We need a guide that keeps eight spring contacts apart in an RJ45 jack. Datum: top centre of the contact frame's front face, z up, y rearward.

The contacts are 0.45 wide at 1.02 pitch, centred on x = 0. They dip back near z = −8, by turns to y = 0.45 and y = 0.95, crest forward at z = −10.7, with their rear faces at y = −0.9, and are pressed back up to 0.8 mm there by the plug. Now and then one gets forced further.

The guide goes in from behind and has to stay put without another part. Its seat in the frame is 10.5 wide, y 1.4 to 4.4, z −13.1 to −7.7. Ahead of it the frame is open 8.8 wide, and 10.5 wide between z = −13.1 and −10.2. Above the seat the frame is hollow, 8.8 wide from y = 0.5 to its back, up to z = −1.4. The plug's top face lies at y = −0.25; when someone tugs the cord it must not lift past y = −0.1. V-0, 2,000,000 a year.

The pitch decides the material. Lanes of 0.60 give each contact 0.075 a side and leave ribs of 0.42, so I choose an unfilled PA6 V0 that flows into them. Two mould halves are enough, because the ribs stand on a plate with its back at y = 2.5, and all face forward.

Round teeth at the top separate the contacts where they dip, and curved ribs follow below, behind the crests. A crest goes in between them only when it is forced back more than 0.9 mm. The groove floors lie behind the normal travel and back up a contact that is forced too far.

Each end has a solid guide block, 0.04 oversize, so the piece holds in its seat by press fit alone. A hump on each block reaches forward to y = −0.1, outside the contacts, and stops a lifting plug after 0.15 mm. A middle web runs up from the plate.

The model, in CadQuery:

```python
"""Comb."""

import cadquery as cq

PLAY = 0.1
ANCHOR_H = 1.4  # the contacts are moulded into the top, and flex below it
WINDOW_W = 8.8
COMB_Z, COMB_R, COMB_D, LANE_W, WEB_T, WEB_Y = -8.4, 0.5, 2.5, 0.6, 0.9, 1.5
RIB = [(0.6, COMB_Z - COMB_R), (0, -10.7), (0.6, -12.4)]
GROOVE_FLOOR = [(WEB_Y, COMB_Z + COMB_R), (WEB_Y, RIB[0][1]), (0.6, -10.1), (0.6, -10.9), (1.8, RIB[-1][1])]  # it stops a contact that is forced too far
GUIDE_X, GUIDE_Y, GUIDE_Z, COMB_GRIP = (4, 5.25), (1.4, 3.7), (-13.1, -7.7), 0.04  # it is pressed into a seat in the frame
HUMP = [(1.4, -10.4), (0.6, -10.4), (-0.1, -11.3), (-0.1, -11.7), (0.5, -12.9), (1.4, -12.9)]  # the humps keep a tugged plug from lifting into the contacts
PITCH = 1.02
CONTACTS = [(4.5 - pin) * PITCH for pin in range(1, 9)]


def span(width, centre=0):
    return centre - width / 2, centre + width / 2


def slab(x, y, z):
    """A block between two x, two y and two z."""
    return cq.Workplane(origin=(x[0], y[0], z[0])).box(x[1] - x[0], y[1] - y[0], z[1] - z[0], centered=False)


def across(points, x):
    """A side outline (y, z), extruded between two x."""
    return cq.Workplane("YZ", origin=(x[0], 0, 0)).polyline(points).close().extrude(x[1] - x[0])


# A grooved plate, with a round tooth and a curved rib beside each contact
top, foot = RIB[0][1], RIB[-1][1]
comb = (
    cq.Workplane("YZ")
    .moveTo(*RIB[0])
    .threePointArc(RIB[1], RIB[2])
    .lineTo(COMB_D, foot)
    .lineTo(COMB_D, COMB_Z + COMB_R)
    .lineTo(COMB_R, COMB_Z + COMB_R)
    .threePointArc((0, COMB_Z), (COMB_R, top))
    .close()
    .extrude(WINDOW_W / 2 - PLAY, both=True)
)
for x in CONTACTS:
    comb = comb.cut(across([(-PLAY, COMB_Z + COMB_R), *GROOVE_FLOOR, (-PLAY, foot)], span(LANE_W, x)))

# Middle web, and a guide with a hump at each end
comb = comb.union(slab(span(WEB_T), (WEB_Y, COMB_D), (COMB_Z, -ANCHOR_H - 2 * PLAY)))
guide = slab((GUIDE_X[0], GUIDE_X[1] + COMB_GRIP), GUIDE_Y, GUIDE_Z).union(
    across(HUMP, (GUIDE_X[0], GUIDE_X[1] - PLAY))
)
comb = comb.union(guide).union(guide.mirror("YZ"))

result = comb
```
